Three small holders, 120 degrees apart, fix a resolver's stator in a servo motor once it has been turned to its zero. Radii are from the motor axis. The stator is 36.83 across and stands in a nest. Behind its front rim, 2.36 thick, runs a groove 2 wide with its root at radius 17.15. Level with the back of that rim, the housing has a ledge from radius 23 outward, and a wall at 25.2. Between rim and ledge the floor lies 0.4 lower, with an M2.5 thread at radius 21.1 for a cap screw with a 4.5 head. The holders go in after the stator. It is about 100 °C there. The year's need is 15,000.

The clamp works as a bridge: one end on the resolver's rim, the other on the ledge, and the screw between them over the lower floor. It squeezes the rim even if that stands slightly above or below the ledge.

A flat piece does this, stamped from hard 301 stainless strip, which stays springy and does not rust. At 1.2 thick it fits the 2 mm groove.

The nose reaches 3.6 inward from the screw, to radius 17.5. It covers 0.9 of the rim and stays 0.35 off the groove's root. The back is a half round of radius 3 that ends at 24.1, with 1.1 on the ledge. Shifted outward by 1.05, the clamp just passes between rim and wall, so it can be lowered in and then slid home.

The hole is 2.7 in a width of 6, and the nose's corners are rounded 0.8.

The part in FreeCAD (millimetres):

```python
"""Resolver clamp.

The origin is on the screw's axis, 21.1 from the motor axis, which lies toward -X; z runs rearward from the face that bears on rim and ledge.
"""

import FreeCAD as App
import Part
from FreeCAD import Vector

CLAMP_T = 1.2
CLAMP_W = 6
CLAMP_NOSE = 3.6
SCREWS = {2.5: (0.45, 2.7, 4.5, 2.5, 2), 3: (0.5, 3.4, 5.5, 3, 2.5), 4: (0.7, 4.5, 7, 4, 3)}


def clamp_outline():
    r = CLAMP_W / 2
    nose = Part.makePolygon([
        Vector(0, r, 0),
        Vector(-CLAMP_NOSE, r, 0),
        Vector(-CLAMP_NOSE, -r, 0),
        Vector(0, -r, 0),
    ])
    end = Part.Arc(Vector(0, -r, 0), Vector(r, 0, 0), Vector(0, r, 0)).toShape()
    return Part.Face(Part.Wire(nose.Edges + [end]))


clamp = clamp_outline().extrude(Vector(0, 0, CLAMP_T))
corners = [
    e for e in clamp.Edges
    if abs(e.CenterOfMass.x + CLAMP_NOSE) < 1e-4 and abs(e.CenterOfMass.z - CLAMP_T / 2) < 1e-4
]
clamp = clamp.makeFillet(0.8, corners)
clamp = clamp.cut(Part.makeCylinder(SCREWS[2.5][1] / 2, CLAMP_T + 2, Vector(0, 0, -1)))

result = clamp
Part.show(result)
```
